The main switch of a floor-cleaning robot sits in its rear wall, and this part must keep splash off it while letting a finger work it from outside. The wall is 3 mm thick with an opening of 80 × 50 mm and 10 mm corners; behind it lies a recess of 74 × 44 mm at its mouth with 7 mm corners, 10 mm deep, its sides closing in by 1° each, and in its floor a rocker switch whose two ends, 6 mm left and right of centre, stand 8.2 and 9.6 mm behind the wall's outer face and change places when it is pressed. It should come out by hand for service, and 1,500 are needed each year.

A soft cap can be seal, fixing and button at once, so I mould it in TPE. The face, 79.4 × 49.4 mm, fills the opening and stands 0.5 mm proud with a rounded edge.

Behind it a hollow rim of 74.5 × 44.5 mm pushes 6 mm into the recess. It is 0.25 mm too large on each side, and that squeeze both holds the cap and keeps water out. No clip or glue is needed, but on a plain face fingers would find nothing to pull it out by: it stands only 0.5 mm proud, with a gap of 0.3 mm round it. So the face carries a rib to pinch, 20 mm long, 3 mm thick and 8 mm high, centred 21 mm below the middle so that it pulls straight on the rim.

The face is thinned to 2.7 mm inside the rim so that it gives under a finger. Two 3 mm pips point at the rocker's ends and stop 7.6 mm behind the wall's face, 0.6 mm short of the raised end. Pressing that side in by about 2 mm flips the switch.

CAD program (CadQuery, mm):

```python
"""Switch cap."""

import cadquery as cq

WALL = 3
CAP_W = 80
CAP_H = 50


def oblong(w, h, r):
    return cq.Sketch().rect(w, h).vertices().fillet(r)


plate = (
    cq.Workplane("XY", origin=(0, 0, 0.5))
    .placeSketch(oblong(CAP_W - 0.6, CAP_H - 0.6, 9.7))
    .extrude(-WALL - 0.5)
    .faces(">Z")
    .edges()
    .fillet(1)
)
skirt = (
    cq.Workplane("XY", origin=(0, 0, -WALL))
    .placeSketch(oblong(CAP_W - 5.5, CAP_H - 5.5, 7.25))
    .extrude(-6, taper=1)
)
hollow = (
    cq.Workplane("XY", origin=(0, 0, -WALL - 6))
    .placeSketch(oblong(CAP_W - 10, CAP_H - 10, 5))
    .extrude(6.8, taper=1)
)
# a rib to pull the cap out by, over the rim's lower side
rib = (
    cq.Workplane("XY", origin=(0, -21, 0.5))
    .placeSketch(oblong(20, 3, 1))
    .extrude(8, taper=1)
)
# a pip over each end of the rocker
pips = (
    cq.Workplane("XY", origin=(0, 0, 0.8 - WALL))
    .pushPoints([(6, 0), (-6, 0)])
    .circle(3 / 2)
    .extrude(-7.6 - (0.8 - WALL), taper=1)
)

result = plate.union(skirt).cut(hollow).union(rib).union(pips)
```
